- This shaft links a mitre gear to the input of the reducer that twists a robot's tool.
- Datum: the crossing point of the two gear axes. Distances run toward the tool.
- Gear: 10 mm bore, back face at 28 mm, 3 mm key 10 long. The shaft may start no nearer than 12 mm.
- Bearings: two, 17 × 35 × 10, at 28 to 38 and 46 to 56 mm. Their outer rings slide in the wrist.
- Reducer input: a hub of 10 mm bore from 62 to 80 mm, with a like key. It must be held endways by a washer and must take no side load from the gear.
- A fixed sleeve of 29 mm bore surrounds the shaft from 56 to 62 mm.
- Torque 1.5 N m peak, reversing, at up to 5,000 rpm. Greased for life.
- 150 a year.

The reducer's input must not feel the gear, so both bearings sit between the two, parted by an 8 mm collar of 21 mm diameter. Their inner rings are pressed on journals ground 0.01 mm over 17.

Beyond the second bearing a 16 mm step runs on to 62 mm. It gives the reducer's hub a shoulder and passes inside the sleeve. The shaft ends at 79.5 mm, 0.5 mm inside the hub, so that an end washer grips the hub and not the shaft.

The washer's screw is M3. Where its thread runs under the 1.8 mm deep key seat, 1.7 mm of steel remains; M4 would leave 1.2 mm.

Both ends are 10 mm, and torsion over the key seat is about 14 MPa. Heat-treated 42CrMo4 bar is turned, its key seats are milled, and its journals are ground last.

CAD program (FreeCAD, mm):

```python
"""J6 shaft. The gear axes cross at the origin and the tool lies toward -z, so 28 mm in the brief is z = -28 here."""

import math
import FreeCAD as App
import Part
from FreeCAD import Vector


def turned(profile):
    """A round piece about z from its corners (r, z)."""
    spots = [Vector(r, 0, z) for r, z in profile]
    face = Part.Face(Part.makePolygon(spots + spots[:1]))
    return face.revolve(Vector(0, 0, 0), Vector(0, 0, 1), 360)


PITCH = {3: 0.5, 4: 0.7, 5: 0.8, 6: 1, 8: 1.25, 10: 1.5, 12: 1.75, 16: 2}
TAP_DRILL = {3: 2.5, 4: 3.3, 5: 4.2, 6: 5, 8: 6.8, 10: 8.5, 12: 10.2, 16: 14}
TIGHT = 0.02
JOURNAL = 0.01  # on a ground seat that an inner ring is pressed onto (k5)


def tapped(z, size, thread):
    """A tapped hole on the axis, going up from z."""
    depth = thread + 2 * PITCH[size]
    drill = TAP_DRILL[size]
    return turned([(0, z), (size / 2, z), (size / 2, z + thread), (drill / 2, z + thread),
                   (drill / 2, z + depth), (0, z + depth + 0.3 * drill)])


J6_REDUCER_LENGTH = 38
MITRE_BACK = 28
MITRE_BORE = 10
MITRE_KEY = 3
J6_OUTPUT_Z = -100
J6_HUB_Z = 20
J6_WASHER = 1.5
J6_INPUT_SCREW = (3, 8, 2)  # size, length, grip
J6_BEARING = (17, 35, 10)
J6_BEARING_Z = -MITRE_BACK
J6_SEAT_Z = J6_OUTPUT_Z + J6_REDUCER_LENGTH
J6_JOURNAL = (J6_BEARING[0] + JOURNAL) / 2
MITRE_SEAT = (MITRE_BORE - TIGHT) / 2
J6_COLLAR = (J6_BEARING_Z - J6_BEARING[2] - 8, J6_BEARING_Z - J6_BEARING[2])  # between the two bearings, which take the mesh force off the wave generator
J6_BEARINGS_Z = (J6_COLLAR[1], J6_COLLAR[0] - J6_BEARING[2])
J6_END = J6_OUTPUT_Z + J6_HUB_Z - J6_WASHER + J6_INPUT_SCREW[2]
J6_SHAFT = [(0, J6_END), (MITRE_SEAT - 0.5, J6_END), (MITRE_SEAT, J6_END + 0.5), (MITRE_SEAT, J6_SEAT_Z), (8, J6_SEAT_Z), (8, J6_BEARINGS_Z[1] - 0.5), (J6_JOURNAL, J6_BEARINGS_Z[1]), (J6_JOURNAL, J6_COLLAR[0]),
            (10.5, J6_COLLAR[0]), (10.5, J6_COLLAR[1]), (J6_JOURNAL, J6_COLLAR[1]), (J6_JOURNAL, -MITRE_BACK - 0.5), (8, -MITRE_BACK), (MITRE_SEAT, -MITRE_BACK), (MITRE_SEAT, -14.5), (MITRE_SEAT - 0.5, -14), (0, -14)]
SMALL_KEY_LENGTH = 10
J6_KEYS = [(MITRE_BORE, MITRE_KEY, -26, SMALL_KEY_LENGTH), (MITRE_BORE, MITRE_KEY, -76, SMALL_KEY_LENGTH)]


def key_seat(shaft, key, start, length):
    """A round-ended key seat on the +x side, from start upward."""
    floor = shaft / 2 - 0.6 * key
    top = shaft / 2 + 0.5
    r = key / 2
    a, b = start + r, start + length - r
    outline = Part.Wire([
        Part.LineSegment(Vector(floor, r, a), Vector(floor, r, b)).toShape(),
        Part.Arc(Vector(floor, r, b), Vector(floor, 0, b + r), Vector(floor, -r, b)).toShape(),
        Part.LineSegment(Vector(floor, -r, b), Vector(floor, -r, a)).toShape(),
        Part.Arc(Vector(floor, -r, a), Vector(floor, 0, a - r), Vector(floor, r, a)).toShape(),
    ])
    return Part.Face(outline).extrude(Vector(top - floor, 0, 0))


size, length, grip = J6_INPUT_SCREW
screw_hole = tapped(J6_END, size, math.ceil(length - grip + 2 * PITCH[size]))

result = turned(J6_SHAFT).cut([key_seat(*key) for key in J6_KEYS] + [screw_hole])
Part.show(result)
```
